The positioner's table is a hollow box, and 32 M24 screws clamp it to the slewing ring below. Something solid has to stand inside the box under those screws, or they'll crush it. You're designing one quarter of it.

From the table's centre, the screws lie on a 587.5 mm radius. In this quarter there are eight, from 55 to 125 degrees at 10 degree steps. The box is 76.2 mm high inside. Along the diagonals at 45 and 135 degrees run ribs whose faces toward you are 49.9 mm from the diagonal. The ring's flange reaches out to 625 mm.

The screw heads, 36 mm across, pass through the face plate and bear on your piece. Each clamps up to 200 kN. It gets welded in. 40 a year.

Eight single sleeves would do the clamping, but each would need placing and welding. One thick arc holds all eight holes in true position and stiffens the table right over the ring.

It runs from 545 to 630 mm radius, just past the ring's flange, and is 76.2 mm thick to fill the box. Each screw then has about 8,200 mm² of steel around it: 200,000/8,200 = 24 MPa, so the table doesn't settle and loosen the screws. Under the head, with a 26 mm hole, the pressure is about 410 MPa, local and acceptable on S355.

The ends are cut parallel to the diagonals, so they lie flat against the ribs for welding. At this thickness the outline is flame-cut from plate, and the holes are drilled.

The model, in FreeCAD:

```python
"""Bolt spacer."""

import math
import FreeCAD as App
import Part
from FreeCAD import Vector

T16 = 15.88
T76 = 76.2


def polar(r, angle):
    return r * math.cos(math.radians(angle)), r * math.sin(math.radians(angle))


TABLE = 2000
CORE = T76
BOLT_R = 587.5
BOLT_ANGLES = [55 + 10 * k for k in range(8)]
TABLE_BOLTS = [polar(BOLT_R, a + 90 * k) for k in range(4) for a in BOLT_ANGLES]
RIB_GAP = 68
SPACER_R = (545, 630)
THREAD = {3: (0.5, 2.5, 3.4), 4: (0.7, 3.3, 4.5), 5: (0.8, 4.2, 5.5), 6: (1, 5, 6.6), 8: (1.25, 6.8, 9), 10: (1.5, 8.5, 11), 12: (1.75, 10.2, 13.5), 16: (2, 14, 17.5), 20: (2.5, 17.5, 22), 24: (3, 21, 26)}


def outline(corners):
    """A face through corners (x, y)."""
    points = [Vector(x, y, 0) for x, y in corners]
    return Part.Face(Part.makePolygon(points + points[:1]))


def holes(points, d, depth):
    """Round holes to cut, from z = 0 up."""
    return [Part.makeCylinder(d / 2, depth, Vector(x, y, 0)) for x, y in points]


def clear(d):
    return THREAD[d][2]


def make_bolt_spacer():
    apex = (RIB_GAP / 2 + T16) * math.sqrt(2)
    ring = Part.makeCylinder(SPACER_R[1], CORE).cut(Part.makeCylinder(SPACER_R[0], CORE))
    sector = outline([(0, apex), (TABLE, TABLE + apex), (-TABLE, TABLE + apex)]).extrude(Vector(0, 0, CORE))
    spacer = ring.common(sector)
    return spacer.cut(holes(TABLE_BOLTS[:8], clear(24), CORE))


result = make_bolt_spacer()
Part.show(result)
```
